Four of these hold the sides of a drone's rain hood, 400 a year in all. Each stands between two plates whose faces are 26 mm apart, on an M3 screw through each plate on one vertical axis; the lower plate also has a 3.0 mm hole 7 mm from that axis, on the side away from the hood. The hood's M3 screw comes in horizontally, 4 mm above mid-gap, and its rubber grommet must bear on a face 12 mm out from the axis. Someone may lift the whole 2 kg aircraft by the hood, which puts about 4 N on each of its five screws, and the plate screws are tightened to 0.3 N m.

Three screws from three directions and a locating peg would take several set-ups to machine, so the post is printed in PA12 powder, upright, in one piece.

An 8 mm column fills the 26 mm gap. A tapered lug reaches out 12 mm to the grommet. It is 9.5 mm high at its end, which leaves at least 2 mm of wall round the 4 mm seat of a threaded insert. Both ends of the column have the same seat, 6 mm deep, because screws driven straight into nylon would wear with repeated service.

Tightening a plate screw tries to twist the post and turn the lug away from the hood. A 2.9 mm peg, 7 mm from the axis on a small foot, prevents that: 0.3 N m puts 43 N on it, or 6.5 MPa in shear. The lifting load is slight beside this.

The model, in CadQuery:

```python
"""Hood post. Stands between the plates on a screw at each end, keyed by a peg under its foot; its lug, along x, takes a hood screw."""

import cadquery as cq

M3_CLEAR = 3.4
INSERT_D, INSERT_L = 4, 6
PEG_D = 2.9
PEG_L = 1.4
PEG_EDGE = 0.3
PLATE_GAP = 26
PLATE_IN = PLATE_GAP / 2
SIDE_SCREW = (88.45, 26, 4)
POST_REACH, POST_D, POST_KEY, POST_FOOT = 12, 8, 7, (5, 2.5)
SIDES = (-1, 1)


def peg():
    """A peg along z, with its root sunk in the piece that carries it."""
    return (
        cq.Workplane("XY", origin=(0, 0, -PEG_EDGE))
        .circle(PEG_D / 2)
        .extrude(PEG_L + PEG_EDGE)
        .faces(">Z")
        .chamfer(PEG_EDGE)
    )


post = cq.Workplane("XY").cylinder(PLATE_GAP, POST_D / 2)
lug = (
    cq.Workplane("XZ")
    .polyline([(0, -PLATE_IN + 4), (POST_REACH, SIDE_SCREW[2] - 5), (POST_REACH, SIDE_SCREW[2] + 4.5), (0, PLATE_IN - 2)])
    .close()
    .extrude(POST_D / 2, both=True)
)
foot = (
    cq.Workplane("XY", origin=(-POST_KEY / 2, 0, -PLATE_IN))
    .slot2D(POST_KEY + POST_FOOT[0], POST_FOOT[0])
    .extrude(POST_FOOT[1])
)
post = (
    post.union(lug)
    .union(foot)
    .union(peg().rotate((0, 0, 0), (1, 0, 0), 180).translate((-POST_KEY, 0, -PLATE_IN)))
)

for s in SIDES:
    end = cq.Workplane(cq.Plane(origin=(0, 0, s * PLATE_IN), xDir=(1, 0, 0), normal=(0, 0, s)))
    post = post.copyWorkplane(end).cboreHole(M3_CLEAR, INSERT_D, INSERT_L, PLATE_IN)

post = (
    post.copyWorkplane(cq.Workplane("YZ", origin=(POST_REACH, 0, SIDE_SCREW[2])))
    .cboreHole(M3_CLEAR, INSERT_D, INSERT_L, INSERT_L + 2)
)

result = post
```
